Each gas meter must carry its type, serial number and ratings where they can be read for its whole life, outdoors and under a hose. They go on a raised pad on the side of the painted aluminium housing. The pad is 92 x 28 mm with R1 corners, and the plate should cover it edge to edge. Its middle is hollowed over 76 x 22 mm, so only the border supports anything. Four 2 mm holes for round-headed drive pins lie at the corners of an 83 x 19 mm rectangle about the pad's centre; the heads are 3.5 mm across. Surroundings run from -20 to 45 °C, and 3,000 meters are built a year.

A printed label would fade or lift under sun and hose, so the ratings go on metal. I laser cut 304 sheet and tumble it to take off the burr; it needs no paint. A blank plate would tell nobody anything, so I have the type, serial number and ratings laser engraved, about 0.1 mm deep, each plate with its own number. This is done after tumbling, which would wear the edges of the letters, and before the plate is pinned on. The model leaves the text out, as it changes from plate to plate.

The outline follows the pad, 92 x 28 mm with R1 corners, so no edge of it stands out to catch a sleeve. At 0.76 mm the sheet is stiff enough to lie flat over the hollow, where it spans 22 mm between supported borders.

The four holes are 2.5 mm for 2 mm pins. That gives 0.25 mm all round for the scatter of the housing's holes, while the 3.5 mm heads still overlap the metal by at least 0.25 mm. All four sit over the pad's solid ends, outside the hollow, so driving the pins does not dent the plate.

The model, in CadQuery:

```python
"""Nameplate."""

import cadquery as cq

PLATE_L = 92
PLATE_H = 28
PLATE_T, PLATE_CORNER, PLATE_HOLE = 0.76, 1, 2.5
RIVET_PITCH = (83, 19)

# type, serial number and ratings are laser engraved after tumbling, about 0.1 deep; not drawn
result = (
    cq.Workplane("XY")
    .rect(PLATE_L, PLATE_H)
    .extrude(PLATE_T)
    .edges("|Z")
    .fillet(PLATE_CORNER)
    .faces(">Z")
    .workplane(origin=(0, 0, PLATE_T))
    .rarray(*RIVET_PITCH, 2, 2)
    .hole(PLATE_HOLE)
)
```
